The pressure setting of a pump is made by screwing a cap down over a threaded neck. Vibration must not turn the cap, so this part locks it from below.

- Neck: brass, M25 x 1, standing on a hexagon. From the hexagon's top face the thread runs from 1.6 to 27 mm.
- The cap's lower edge stands 15 mm above that face at the lowest setting and 6.5 mm at the highest. The part must lock at both, and back off far enough to free the cap.
- Cap and hexagon are 28.575 mm across flats (1 1/8 in); the user carries one size of spanner.
- A spring pushes the cap upward with up to about 0.65 kN.
- Wet, outdoors.
- One per pump, 4,000 a year.

The tightest case is the highest setting, where only 6.5 mm is left under the cap. A 3.5 mm thick nut fits there with 3 mm to spare, three full turns for backing off. With a 1 mm pitch it still has three and a half threads engaged, enough to jam against the cap.

I part it off from C360 brass hexagon bar, 28.575 mm across flats, the same size as the cap. An ordinary spanner of that size is about 12 mm thick, though, and at the highest setting only 6.5 mm lies between the cap and the hexagon below, so it cannot turn the nut alone. A flat spanner of the same size, cut from 5 mm steel plate, must go with the pump. Brass does not rust on the wet neck, and the bar needs only drilling, threading and chamfering.

The corners are turned down to 32 mm and chamfered on both faces, so the nut can go on either way up.

CAD program (OpenSCAD, mm):

```openscad
// Lock nut.

$fn = 96;

M25_D = 25;
LARGE_AF = 28.575;
NUT_T = 3.5;
CORNERS = 32;
eps = 0.01;

// Hexagon bar with its corners chamfered 30 degrees at both ends.
module hexagon(af, height, corners) {
    drop = (corners - af + 0.4) / 2 * tan(30);
    flat = (af - 0.4) / 2;

    intersection() {
        cylinder(h = height, d = af / cos(30), $fn = 6);
        rotate_extrude()
            polygon([
                [0, 0],
                [flat, 0],
                [corners / 2, drop],
                [corners / 2, height - drop],
                [flat, height],
                [0, height],
            ]);
    }
}

difference() {
    hexagon(LARGE_AF, NUT_T, CORNERS);
    translate([0, 0, -eps])
        cylinder(h = NUT_T + 2 * eps, d = M25_D);
}
```
